The elbow housing links a robot's upper arm to its forearm. Datum: elbow axis J3 on the arm's middle plane; x along the forearm, z up. 200 a year.

- It swings from 35° down to 200° up between prongs 100 mm apart. The upper arm's saddle lies 96 mm below J3 in the middle, 83 mm at y ±33.
- Near side: a gear output, 40 mm, face 36 mm out, eight M4 on 30 mm, body 50 mm from 39 mm out; 29 N m peak.
- Far side: a 47 × 12 mm bearing with a 1.5 mm spring washer, ending 48 mm out.
- Front: forearm gear on the x axis, 46 mm output at x 44 with six M3 on 38 mm, body 54 mm, turning flange 70 mm from x 64. The forearm begins at x 68.
- Its motor, 40 mm square and 88 long, lies 34 mm below, face at x 22, with a belt whose tension must be checked. A 3 mm plate carries it, on four M3 at x 25. A lid, on four M3, covers its back end at x −66.
- A stop sleeve, 22 mm across, on the far prong at 51 mm radius, 22° behind straight down with J3 at 0°, and 35 to 47 mm out; 4 kN.
- Leads pass from the far bearing into the forearm gear.
- For zeroing, a 3 mm pin drops through the far prong into the housing, and a gauge with two 3 mm pins fits the housing and the forearm side by side.

Two gears, a bearing, a motor and the leads meet in one hollow body, so I cast it in sand, in A356, round one core, and machine it from five sides. Walls are about 4.5 mm.

A hub, 76 mm across and 96 mm wide, fills the fork with 2 mm to spare on each side. Each gear bolts to a 6 mm web. The elbow gear's screws go in through the open far side before the bearing closes it.

The motor lies in a chin under the gear. The body is open at x −40, which lets the core out and the motor in. At the front an eight-sided collar, 82 mm across, surrounds the turning flange. Its lower corner is 79 mm from J3 and clears the saddle.

Two lugs are cast on the far side, and their faces are milled where the stop sleeve meets them at each end of travel. A 13 × 24 mm window in the chin lets a gauge reach the belt.

The part in FreeCAD (millimetres):

```python
"""Elbow."""

import FreeCAD as App
import Part
from FreeCAD import Vector
from math import acos, atan2, cos, degrees, hypot, pi, radians, sin, sqrt, tan

J3_RANGE = (-35, 200)
PAD_SHEET = 12
ZERO_D, ZERO_DEPTH = 3, 5
WALL, STOCK, DRAFT = 4.5, 2.5, tan(radians(1.1))  # cast wall, machining stock, draft from the parting at y = 0
BORE_STOCK, LEAD_IN, LUG_R = 4, 0.5, 4  # stock on a cored diameter, chamfer of a seat, boss of a cover screw
BLEND = 3  # fillet of a casting's inside corners
PITCH = {2.5: 0.45, 3: 0.5}
CLEAR = {3: 3.4, 4: 4.5}


class Reducer:
    def __init__(self, flange_d, flange_h, pilot_d, out_d, out_h, out_pcd, out_screw, out_angles):
        self.flange_d, self.flange_h, self.pilot_d = flange_d, flange_h, pilot_d
        self.out_d, self.out_h, self.out_pcd = out_d, out_h, out_pcd
        self.out_screw, self.out_angles = out_screw, out_angles


SIX, EIGHT = tuple(range(30, 360, 60)), tuple(22.5 + 45 * k for k in range(8))
R3 = Reducer(62, 4.5, 50, 40, 20, 30, 4, EIGHT)
R4 = Reducer(70, 6, 54, 46, 20, 38, 3, SIX)
PIN_D = 3
SPIGOT = 2
BELT_PITCH = 3


def centres(small, large, teeth):
    """The distance of the two pulleys at which a stock belt is taut."""
    free = (teeth - (small + large) / 2) * BELT_PITCH
    return (free + sqrt(free**2 - 2 * ((large - small) * BELT_PITCH / pi) ** 2)) / 4


HUB_Y = 48
SEAT_Y = 56
PRONG_R = 38
SMALL_SLOTS = (10, 23.5)
SMALL_PLATE = (29, 55)
BEARING_OUTSIDE, BEARING_WIDTH = 47, 12  # 6005
WAVE_FITTED = 1.5
ACCESS_D = 43  # behind a support bearing, for the driver
STOP_R = 51
STOP_ANGLE = 248
STOP_FREE = 0.3
SLEEVE_D = 22
STOP_LUG = (27, 17)
SLEEVE_Y, STOP_LUG_AT = 47, (43.5, 13)  # the sleeve's outer face, clear of the saddle's curve; a cast lug's middle, out from J3 and aside from the sleeve
J3_ZERO = (34, -55)  # radius and angle of the zero pin
ELBOW_Y, ELBOW_TOP, ELBOW_BACK, CHIN_Z, CHIN_X, CHIN_EDGE = 33, 40, -40, -61, 43, 4
COLLAR, COLLAR_BEVEL, COLLAR_X, ELBOW_FRONT = 41, 15, 55, 67
BROW_X, BROW_Z = 27, 25  # the collar runs back to the hub in a brow above and a sill below
BROW_POCKET, BROW_POCKET_DEPTH = [(47.5, 11, 3), (48.5, 20, 4), (42, 21, 3)], 3  # in the near side, between hub, brow and collar
ELBOW = [(ELBOW_Y - 5, CHIN_Z + 5, 5), (ELBOW_Y - 14, ELBOW_TOP - 14, 14), (14 - ELBOW_Y, ELBOW_TOP - 14, 14), (5 - ELBOW_Y, CHIN_Z + 5, 5)]
WINDOW_X, WINDOW_L, WINDOW_W, WINDOW_R, WINDOW_SHEET = 28, 23, 42, 3, 1.5
WINDOW, WINDOW_SCREWS = (13, 24), [(0, 16.5), (0, -16.5)]  # for the tension gauge
LID_SCREWS = [(s * y, z) for y, z in ((27.5, -55.5), (25.5, 32)) for s in (1, -1)]
J4_ZERO_Z = 23
COLLAR_ZERO_X = 61
J3_FACE, J3_WEB = SEAT_Y - R3.out_h, 6
J4_SEAT = ELBOW_FRONT + 1 + SPIGOT - R4.flange_h  # front of the reducer's flange, which looks backward
J4_FACE, J4_WEB, J4_BORE, J4_PLATE_X, J4_MOTOR_Z = J4_SEAT - R4.out_h, 6, 31, 25, -centres(20, 32, 49)
ELBOW_BOSS = (3, 31)


def plane(origin, x_dir, z_dir):
    x, z = Vector(*x_dir), Vector(*z_dir)
    return App.Placement(Vector(*origin), App.Rotation(x, z.cross(x), z, "ZXY"))


def near(y):
    """The side plane y in front of the middle: sketch x and y are the piece's x and z."""
    return plane((0, -y, 0), (1, 0, 0), (0, -1, 0))


def across(x):
    """The plane across the arm at x: sketch x and y are the piece's y and z."""
    return plane((x, 0, 0), (0, 1, 0), (1, 0, 0))


def polar(r, angle, centre=(0, 0)):
    return (centre[0] + r * cos(radians(angle)), centre[1] + r * sin(radians(angle)))


def turned(points, angle, centre=(0, 0)):
    """Points or circles turned about the origin, then moved to centre."""
    c, s = cos(radians(angle)), sin(radians(angle))
    return [(centre[0] + p[0] * c - p[1] * s, centre[1] + p[0] * s + p[1] * c, *p[2:]) for p in points]


def rounded(corners):
    """The circles that round a counter-clockwise polygon of (x, y, radius); hollow corners get a negative radius."""
    circles = []
    for a, (x, y, r), b in zip(corners[-1:] + corners[:-1], corners, corners[1:] + corners[:1]):
        into, out = atan2(y - a[1], x - a[0]), atan2(b[1] - y, b[0] - x)
        bend = (out - into + pi) % (2 * pi) - pi
        r = r if bend > 0 else -r
        circles.append((*polar(r / cos(bend / 2), degrees(into + bend / 2) + 90, (x, y)), r))
    return circles


def oblong(w, h, r, centre=(0, 0)):
    return [(centre[0] + sx * (w / 2 - r), centre[1] + sy * (h / 2 - r), r) for sx, sy in ((1, -1), (1, 1), (-1, 1), (-1, -1))]


def tangents(circles, inset=0):
    """For each circle of a counter-clockwise chain: where the outline meets it, its middle, where it leaves, and the radius."""
    circles = [(x, y, r - inset) for x, y, r in circles]
    normals = [degrees(atan2(b[1] - a[1], b[0] - a[0]) - acos((a[2] - b[2]) / hypot(b[0] - a[0], b[1] - a[1]))) for a, b in zip(circles, circles[1:] + circles[:1])]
    arcs = []
    for (x, y, r), start, end in zip(circles, normals[-1:] + normals[:-1], normals):
        sweep = (end - start) % 360 if r >= 0 else -((start - end) % 360)
        arcs.append((polar(r, start, (x, y)), polar(r, start + sweep / 2, (x, y)), polar(r, end, (x, y)), r))
    return arcs


def wrap(circles, on, inset=0):
    """The wire round a chain of circles joined by tangents, drawn in by inset."""
    edges = []
    if len(circles) == 1:
        x, y, r = circles[0]
        edges.append(Part.Circle(Vector(x, y, 0), Vector(0, 0, 1), r - inset).toShape())
    else:
        arcs = tangents(circles, inset)
        for (start, middle, end, r), following in zip(arcs, arcs[1:] + arcs[:1]):
            if abs(r) > 1e-6:
                edges.append(Part.Arc(Vector(*start, 0), Vector(*middle, 0), Vector(*end, 0)).toShape())
            edges.append(Part.LineSegment(Vector(*end, 0), Vector(*following[0], 0)).toShape())
    return Part.Wire(edges).transformed(on.toMatrix())


def prism(circles, on, height):
    """The outline of a chain of circles, raised from its plane."""
    return Part.Face(wrap(circles, on)).extrude(on.Rotation.multVec(Vector(0, 0, height)))


def both_sides(half):
    """A half and its mirror image beyond the parting."""
    return half.fuse(half.mirror(Vector(0, 0, 0), Vector(0, 1, 0))).removeSplitter()


def sharp(corners, inset):
    """A polygon of (x, y, radius) with its sides drawn in by inset."""
    moved = rounded([(x, y, 1) for x, y, _ in corners])
    return [(x + (c[0] - x) * inset * c[2], y + (c[1] - y) * inset * c[2], r and max(r - inset * c[2], 0.5)) for (x, y, r), c in zip(corners, moved)]


def drafted(corners, y):
    """A side profile drawn to both sides of the parting, with draft; it has its named sizes at y."""
    return both_sides(Part.makeLoft([wrap(rounded(sharp(corners, -DRAFT * y)), near(0)), wrap(rounded(corners), near(y))], True, True))


def lathe(profile):
    """A solid of revolution about z from (diameter, z) points."""
    points = [Vector(d / 2, 0, z) for d, z in profile]
    return Part.Face(Part.makePolygon(points + points[:1])).revolve(Vector(0, 0, 0), Vector(0, 0, 1), 360)


def under(z):
    """A level plane that looks down: sketch y is the piece's -y."""
    return plane((0, 0, z), (1, 0, 0), (0, 0, -1))


def behind(x):
    """A plane across the arm that looks back: sketch x is the piece's -y."""
    return plane((x, 0, 0), (0, -1, 0), (-1, 0, 0))


def side(s, y):
    """The near (s = 1) or far (s = -1) side plane, looking outward; on the far one, sketch y is the piece's -z."""
    return plane((0, -s * y, 0), (1, 0, 0), (0, -s, 0))


def seen(s, points):
    """Points or circles (x, z) as they lie in side(s)."""
    return [(p[0], s * p[1], *p[2:]) for p in points][::s]


def disc(d, at=(0, 0)):
    return [(*at, d / 2)]


def output_holes(r):
    return [polar(r.out_pcd / 2, a) for a in r.out_angles]


def output_pin(r):
    return [(-max(r.out_pcd, 30) / 2, 0)]


def four(x, y, centre=(0, 0)):
    return [(centre[0] + sx * x, centre[1] + sy * y) for sx, sy in ((1, 1), (-1, 1), (-1, -1), (1, -1))]


POINT = 0.5 / tan(radians(70))  # height of a carbide drill's point, for each mm of diameter


def holes(on, points, profile):
    """The same turned hole at each point of a plane."""
    hole = lathe([(0, 0.6), *profile])
    return Part.makeCompound([hole.transformed((on * App.Placement(Vector(x, y, 0), App.Rotation())).toMatrix()) for x, y in points])


def bored(on, d, depth):
    """An H7 seat."""
    return holes(on, [(0, 0)], [(d + 2 * LEAD_IN, 0.6), (d + 2 * LEAD_IN, 0), (d, -LEAD_IN), (d, -depth), (0, -depth)])


def drilled(on, points, d, depth):
    return holes(on, points, [(d, 0.6), (d, -depth), (0, -depth - d * POINT)])


def piloted(on, points, d, depth, pilot_d, pilot_depth):
    """Holes that start with a smaller and deeper drill."""
    return holes(on, points, [(d, 0.6), (d, -depth), (pilot_d, -depth), (pilot_d, -pilot_depth), (0, -pilot_depth - pilot_d * POINT)])


def tapped(on, points, d, depth):
    return piloted(on, points, d, depth, round(d - PITCH[d], 2 if d < 3 else 1), depth + 1.5 * PITCH[d] + 0.2)


def reamed(on, points, d, depth):
    return piloted(on, points, d, depth, round(d - 0.2, 1), depth + 0.6)


def collar_outline():
    """The eight-sided flange at J4, with draft on top and bottom."""
    a, b, crown = COLLAR, COLLAR - COLLAR_BEVEL, (COLLAR - COLLAR_BEVEL) * DRAFT
    half = [(0, -a - crown, 0), (b, -a, 5), (a, -b, 5), (a, b, 5), (b, a, 5)]
    return rounded(half + [(-y, -z, r) for y, z, r in half])


def at_stops(circles):
    """An outline at each end of J3's range: its x runs from the axis through the sleeve, and its y toward the lug."""
    return [turned(seen(way, circles), STOP_ANGLE - end + way * STOP_FREE) for way, end in zip((1, -1), J3_RANGE)]


def sleeve_room(r=5.2):
    """The place of the J3 stop sleeve, between the hub and the face of a lug."""
    hub, y = PRONG_R - 1.5, SLEEVE_D / 2 - r
    inner, outer = sqrt((hub + r + 0.1) ** 2 - y**2), STOP_R + y + 1
    return [(outer, -y, r), (outer, y, r), (inner, y, r), (0, 0, -hub), (inner, -y, r)]


def on_hub(edge):
    """Whether an edge runs where the hub's cone meets the elbow's side."""
    p = edge.valueAt((edge.FirstParameter + edge.LastParameter) / 2)
    return abs(p.y) < ELBOW_Y + 0.1 and abs(hypot(p.x, p.z) - PRONG_R - (HUB_Y - abs(p.y)) * DRAFT) < 0.01


def elbow_skin():
    front = ELBOW_FRONT + STOCK
    part = drafted([(ELBOW_BACK - STOCK, CHIN_Z, 0), (CHIN_X, CHIN_Z, 4), (COLLAR_X + 6, -COLLAR + 3, 0), (COLLAR_X + 6, ELBOW_TOP, 0), (ELBOW_BACK - STOCK, ELBOW_TOP, 0)], ELBOW_Y + 1)
    part = part.common(prism([(y, z + (1 if z > 0 else -1), r) for y, z, r in ELBOW], across(-80), 160)).removeSplitter()
    chin = [e for e in part.Edges if abs(e.CenterOfMass.y) > ELBOW_Y - 0.1 and CHIN_X < e.CenterOfMass.x < COLLAR_X and e.CenterOfMass.z < 0]
    part = part.makeFillet(CHIN_EDGE, chin)

    hub = both_sides(Part.makeLoft([wrap([(0, 0, PRONG_R + (HUB_Y - y) * DRAFT)], near(y)) for y in (0, HUB_Y)], True, True))
    part = part.fuse(hub).removeSplitter()
    part = part.makeFillet(BLEND, [e for e in part.Edges if on_hub(e)])

    brow = [(front, 50, 0), (BROW_X - 8, 50, 0), (BROW_X, BROW_Z, 0), (COLLAR_X, BROW_Z, 8)]
    collar = prism(collar_outline(), across(0), front + 5).common(drafted(brow + [(x, -z, r) for x, z, r in brow[::-1]], COLLAR + 1))
    part = part.fuse(collar).removeSplitter()
    part = part.cut(Part.makeLoft([wrap(BROW_POCKET, near(y), (ELBOW_Y - y) / 6) for y in (ELBOW_Y - BROW_POCKET_DEPTH, ELBOW_Y + 1)], True, True))
    for lug in at_stops(oblong(*STOP_LUG, 2.5, STOP_LUG_AT)):  # on the far side only
        part = part.fuse(Part.makeLoft([wrap(lug, near(-y), (y - HUB_Y) * DRAFT) for y in (ELBOW_Y - 5, SLEEVE_Y - 0.5)], True, True))
    return part.removeSplitter()


def hollow(circles, x, length, edge):
    """A cored room along the arm with rounded corners at both ends."""
    room = prism(circles, across(x), length)
    return room.makeFillet(edge, [e for e in room.Edges if e.BoundBox.XLength < 0.1])


def hub_cores(r, face):
    """The cored rooms of a hub: the reducer's well on the near side, the way to its screws on the far side."""
    return [
        prism(disc(r.pilot_d + 2.5), near(face + SPIGOT + 2), HUB_Y - face),
        prism(disc(r.out_pcd - 14), near(0), face + 6),
        prism(disc(ACCESS_D), side(-1, -1), HUB_Y + 5),
    ]


def hub_cuts(r, face, web):
    return [
        # floor of the reducer's well
        prism(disc(r.pilot_d + 2), near(face + SPIGOT), HUB_Y - face),
        # seat of the output
        bored(near(face + SPIGOT), r.out_d, SPIGOT),
        # output screws
        drilled(near(face), output_holes(r), CLEAR[r.out_screw], web + 1),
        # output dowel
        reamed(near(face), output_pin(r), PIN_D, web + 1),
        # seat of the support bearing
        bored(side(-1, HUB_Y), BEARING_OUTSIDE, BEARING_WIDTH + WAVE_FITTED),
        # seat of the screw heads
        prism(disc(r.out_pcd + 2 * r.out_screw + 0.5), side(-1, web - face), 4),
    ]


def elbow_room():
    """What the core takes out of the elbow: the motor's room, the J4 well and the J3 hub."""
    back, web = ELBOW_BACK - 8, J4_FACE - J4_WEB - 2
    room = hollow([(y - 2.5 * y / abs(y), z + 2.5, 3) if z < 0 else (y, z, r - WALL) for y, z, r in ELBOW], back - 3, web - back + 3, 2)
    room = room.cut(prism([(*ELBOW_BOSS, LUG_R + 0.5), (ELBOW_BOSS[0], ELBOW_TOP, LUG_R + 2)], across(back - 4), 24))
    for y, z in LID_SCREWS:
        room = room.cut(prism([(y, z, LUG_R), (y * 1.1, z * 1.05, LUG_R)], across(back - 4), 26))
    for s in (1, -1):
        room = room.cut(prism(oblong(20, SMALL_PLATE[0], 2, (s * (SMALL_SLOTS[1] + 6), J4_MOTOR_Z)), across(J4_PLATE_X - 2), 20))
    steps = [(J4_BORE, web - 1), (J4_BORE, J4_FACE + SPIGOT + 2), (R4.pilot_d + 2, J4_FACE + SPIGOT + 2), (R4.pilot_d + 2, J4_SEAT - 2.5), (R4.flange_d + 2, J4_SEAT - 2.5), (R4.flange_d + 2, ELBOW_FRONT + 8)]
    well = lathe([(0, web - 1), *[(d - BORE_STOCK, x) for d, x in steps], (0, ELBOW_FRONT + 8)])
    return [room, *hub_cores(R3, J3_FACE), well.transformed(across(0).toMatrix())]


def elbow_cuts():
    chin = under(CHIN_Z + WINDOW_SHEET)
    return hub_cuts(R3, J3_FACE, J3_WEB) + [
        # front of the collar
        prism(oblong(2 * COLLAR + 4, 2 * COLLAR + 4, 1), across(ELBOW_FRONT), STOCK + 4),
        # room for the reducer's flange
        prism(disc(R4.flange_d + 2), across(J4_SEAT - 4.5), ELBOW_FRONT - J4_SEAT + 5.5),
        # well of the reducer
        prism(disc(R4.pilot_d + 2), across(J4_FACE + SPIGOT), J4_SEAT - J4_FACE - 5),
        # seat of the J4 hub
        bored(across(J4_FACE + SPIGOT), R4.out_d, SPIGOT),
        # way of the pulley
        prism(disc(J4_BORE), across(J4_FACE - J4_WEB - 3), J4_WEB + 4),
        # J4 hub screws
        drilled(across(J4_FACE), output_holes(R4), CLEAR[R4.out_screw], J4_WEB + 1),
        # J4 dowel
        reamed(across(J4_FACE), output_pin(R4), PIN_D, J4_WEB + 1),
        # seam of the lid
        prism(oblong(2 * ELBOW_Y + 12, ELBOW_TOP - CHIN_Z + 6, 1, (0, (ELBOW_TOP + CHIN_Z) / 2)), behind(ELBOW_BACK), STOCK + 4),
        # lid screws
        tapped(behind(ELBOW_BACK), LID_SCREWS, 3, 6.5),
        # seat of the J4 motor plate
        prism(oblong(SMALL_PLATE[1] + 1.5, SMALL_PLATE[0] + 6, 5.2, (0, J4_MOTOR_Z)), behind(J4_PLATE_X), 3),
        # seat of the J4 screw heads and room for the motor's shaft
        prism(disc(R4.out_pcd + 7) + disc(24, (0, J4_MOTOR_Z)), behind(J4_FACE - J4_WEB), 3),
        # clip screw
        tapped(behind(ELBOW_BACK), [(-ELBOW_BOSS[0], ELBOW_BOSS[1])], 3, 5.8),
        # face of a J3 stop lug
        *[prism(seen(-1, face), side(-1, SLEEVE_Y - PAD_SHEET - 1), PAD_SHEET + 3) for face in at_stops(sleeve_room())],
        # J3 zero pin
        reamed(side(-1, HUB_Y), seen(-1, [polar(*J3_ZERO)]), ZERO_D, ZERO_DEPTH),
        # J4 gauge hole
        *[reamed(side(s, COLLAR), seen(s, [(COLLAR_ZERO_X, J4_ZERO_Z)]), ZERO_D, ZERO_DEPTH) for s in (1, -1)],
        # J4 motor plate screws
        tapped(behind(J4_PLATE_X), turned(four(*SMALL_SLOTS), 90, (0, J4_MOTOR_Z)), 3, 6),
        # seat of the window cover
        prism(oblong(WINDOW_L + 0.8, WINDOW_W + 0.8, WINDOW_R + 0.2, (WINDOW_X, 0)), chin, 3),
        # belt window
        prism(oblong(*WINDOW, WINDOW_R + 0.2, (WINDOW_X, 0)), under(CHIN_Z + WALL + 0.8), WALL + 1),
        # window cover screws
        tapped(chin, turned(WINDOW_SCREWS, 0, (WINDOW_X, 0)), 2.5, WALL - WINDOW_SHEET + 1),
    ]


part = elbow_skin()
for tool in elbow_room() + elbow_cuts():
    part = part.cut(tool)

result = part.removeSplitter()
Part.show(result)
```
